Four insulated TO-220 power devices, losing 11 W together, need cooling on the main board of a mains supply, in air that a fan drives along their row at up to 60 °C. Taking the plane of their backs, the middle of the row and the board's top as datum, the devices sit 6 and 18 mm either side of the middle, with M3 screws 15.7 mm up, bodies 10 mm wide reaching 19.1 mm up, and soldered leads centred 2.7 mm or more in front; two M3 screws come up through the 1.6 mm board 8 mm behind the plane and 19.5 mm either side. There is room for 14 mm behind the plane, 8 mm in front of it above the devices, 24 mm either way along the row, and 28.5 mm of height. The yearly need is 60,000.

Aluminium 6063-T6, extruded with its fins along the air and sawn to 47 mm, gives one constant section and needs only drilling and tapping afterwards. A 4 mm upright web takes the heat from the device backs and holds their threads; a 4 mm foot takes the board screws.

Fins 1 mm thick reach 8 mm back from the web. Because there is free space over the devices, the three upper fins also reach 7 mm forward above them. That makes about 10,000 mm² in all. At an assumed 30 W/m²K, 11 W then warm the sink by 11 / (30 × 0.010) = 37 K, an estimate still to be tested.

One gap between the fins is 3.4 mm wide and lies at the height of the device screws, so their ends can run out into it. The foot is cut back by 1.5 mm at the front, to keep it away from the soldered leads. At 28 mm, the sink just clears the height limit.

CAD program (FreeCAD, mm):

```python
"""Switch heat sink."""

import FreeCAD as App
import Part
from FreeCAD import Vector

SINK_W, SINK_WEB, SINK_REBATE, SINK_SCREW_X = 12, 4, (1.5, 3), -8
FIN_T, FIN_GAPS = 1, (2.6, 2.2, 2.2, 3.4, 2.2, 2.2, 2.2)
FIN_TOPS = [SINK_WEB + sum(FIN_GAPS[:i]) + i * FIN_T for i in range(len(FIN_GAPS) + 1)]
DEVICE_Z = FIN_TOPS[3] + FIN_GAPS[3] / 2  # screws end in the wide gap
SWITCH_SINK, SWITCH_ENDS, SWITCH_FEET, SWITCH_HOOD = (32, 100), (-23.5, 23.5), (-19.5, 19.5), 7
DEVICE_Y = {ref: SWITCH_SINK[1] + 12 * (i - 1.5) for i, ref in enumerate(["D2", "Q1", "Q3", "Q2"])}
SWITCH_SEATS = [y - SWITCH_SINK[1] for y in DEVICE_Y.values()]
ends = SWITCH_ENDS
feet = SWITCH_FEET
devices = SWITCH_SEATS
hood = SWITCH_HOOD


def bar(x, z, width, height):
    """A bar over the full length of the sink, from its low x and z corner."""
    return Part.makeBox(width, ends[1] - ends[0], height, Vector(x, ends[0], z))


sink = bar(-SINK_W, 0, SINK_W, FIN_TOPS[-1]).cut(bar(-SINK_REBATE[0], 0, *SINK_REBATE))
for z, gap in zip(FIN_TOPS, FIN_GAPS):
    sink = sink.cut(bar(-SINK_WEB - SINK_W, z, SINK_W, gap))
for z in FIN_TOPS[-3:]:
    sink = sink.fuse(bar(0, z - FIN_T, hood, FIN_T))
sink = sink.removeSplitter()
sink = sink.makeFillet(0.4, [e for e in sink.Edges if e.BoundBox.YLength > 1])

foot_holes = [Part.makeCylinder(1.5, SINK_WEB + 1, Vector(SINK_SCREW_X, y, 0)) for y in feet]
device_holes = [
    Part.makeCylinder(1.5, SINK_WEB + 1, Vector(0, y, DEVICE_Z), Vector(-1, 0, 0))
    for y in devices
]

result = sink.cut(foot_holes + device_holes)
Part.show(result)
```
